- Job: six identical pins lead a robot's tool block into its seat; one of them centres it, to 0.004 to 0.016 mm of play.
- Datum: the block's top face, depths measured downward. The block is aluminium and seats at 22.
- In the block: seat 11.7 wide to depth 8.1 ± 0.2, then an 8 H6 bore to 21.7. A clamped washer covers part of the seat at depth 0 and must not press on the pin.
- Centring bush: 8 H5 bore from 23 to 32.5, with a 9 mm mouth at 22.5.
- The other five pins enter 8.3 mm holes, 12 deep from 22, and must not locate.
- The block goes in and out by hand, up to 2 mm off centre and tilted a few degrees.
- Load: 1.6 kN sideways on the centring pin, at about 25 deep.
- Surroundings: dry, dusty, oil mist.
- 1800 a year.

A straight pin with so little play would jam at the slightest tilt, so the working end is a 7.99 mm ball with a 7.3 mm neck behind it. The ball's centre lies 25 mm below the block's top. From there a 15° taper runs down to a 5 mm tip, which finds the 9 mm mouth from 2 mm off centre.

The pin is turned from 100Cr6, hardened to about 60 HRC for wear, then ground on shank and ball. A relief 6.8 mm in diameter and 2 mm wide under the head gives the wheel its run-out.

The shank is 8.025 mm, 0.010 to 0.025 mm tight, and grips over 11 mm. At 1.6 kN the neck sees at most 1600 × 3.9 / 38.2 mm³ = 163 MPa, which is low for this steel.

The head, 11.4 mm wide and 7.8 mm high, +0/−0.1, sits 0.3 mm below the block's face at nominal sizes. In the shallowest seat, 7.9 mm deep, a head 8 mm high would stand 0.1 mm proud and the washer would press on it. This one lies 0.1 to 0.6 mm below the face, and the washer still stops it if it works loose.

CAD program (build123d, mm):

```python
"""Pin. Headed pin with a necked ball and a tapered lead; the head's face lies on z = 0, 0.3 below the block's top face; the nose points down."""

from math import cos, isclose, radians, sin, sqrt, tan
from build123d import *

DEBURR = 0.2
BLOCK_H = 22
BALL_DEPTH = 3  # of the ball's centre below the plane on which the block seats
BALL_PLAY = 0.01  # of the smallest ball in the smallest bush; the ball is ground to +0.006/0
BALL_LAND = 0.2  # the band at which a ball is gauged; its diagonal stays within the least play
BUSH_BORE = 8  # H5
PIN_L = 30.8  # stands 9 out of the block
PIN_HEAD_D = 11.4
PIN_HEAD_H = 7.8  # +0/-0.1: stays below the block's face in the shallowest seat, 7.9 deep
PIN_SINK = 0.3  # at nominal sizes; the washer bears on the block, and stops a pin that works loose
PIN_BORE_D = 8  # H6
PIN_SHANK_D = PIN_BORE_D + 0.025  # h5: 0.01 to 0.025 tight
PIN_SHANK_L = 13
PIN_RAMP_L = 1  # leads the shank into its bore
PIN_NECK_D = 7.3  # clears the bush at a tilt of 10 degrees
PIN_BALL_D = BUSH_BORE - BALL_PLAY  # 0.004 to 0.016 of play
PIN_TAPER = 15  # a side, from the ball to the tip
PIN_RELIEF_D = 6.8  # the wheel's run-out under the head
PIN_RELIEF_W = 2
PIN_RELIEF_R = 0.5
PIN_BALL_Z = PIN_SINK - BLOCK_H - BALL_DEPTH


def pin_nose(stock=0):
    """(r, z) of the pin's tip, of the taper's end on the ball, and of the ball's end on the neck."""
    ball, neck, taper = PIN_BALL_D / 2 + stock, PIN_NECK_D / 2 + stock, radians(PIN_TAPER)
    r, z = ball * cos(taper), PIN_BALL_Z - ball * sin(taper)
    return (r - (z + PIN_L) * tan(taper), -PIN_L), (r, z), (neck, PIN_BALL_Z + sqrt(ball ** 2 - neck ** 2))


def ball_outline(d, centre, low, high):
    """Two arcs and the gauging land between them, from the point low up to the point high."""
    land = [(d / 2, centre + side * BALL_LAND / 2) for side in (-1, 1)]
    with BuildLine() as outline:
        RadiusArc(low, land[0], -d / 2)
        Line(*land)
        RadiusArc(land[1], high, -d / 2)
    return outline.line


head, relief, shank, neck = PIN_HEAD_D / 2, PIN_RELIEF_D / 2, PIN_SHANK_D / 2, PIN_NECK_D / 2
relief_z = -PIN_HEAD_H - PIN_RELIEF_W
ramp_z = -PIN_HEAD_H - PIN_SHANK_L
tip, ball_start, ball_end = pin_nose()
with BuildPart() as pin:
    with BuildSketch(Plane.XZ) as section:
        with BuildLine():
            Polyline(
                ball_end, (neck, ramp_z - PIN_RAMP_L), (shank, ramp_z), (shank, relief_z), (relief, relief_z),
                (relief, -PIN_HEAD_H), (head, -PIN_HEAD_H), (head, 0), (0, 0), (0, -PIN_L), tip, ball_start,
            )
            add(ball_outline(PIN_BALL_D, PIN_BALL_Z, ball_start, ball_end))
        make_face()
        fillet(section.vertices().filter_by(lambda corner: isclose(corner.X, relief) or isclose(corner.X, neck)), PIN_RELIEF_R)
    revolve(axis=Axis.Z)
    chamfer(pin.edges().filter_by(GeomType.CIRCLE).group_by(SortBy.RADIUS)[-1], DEBURR)

result = pin.part
```
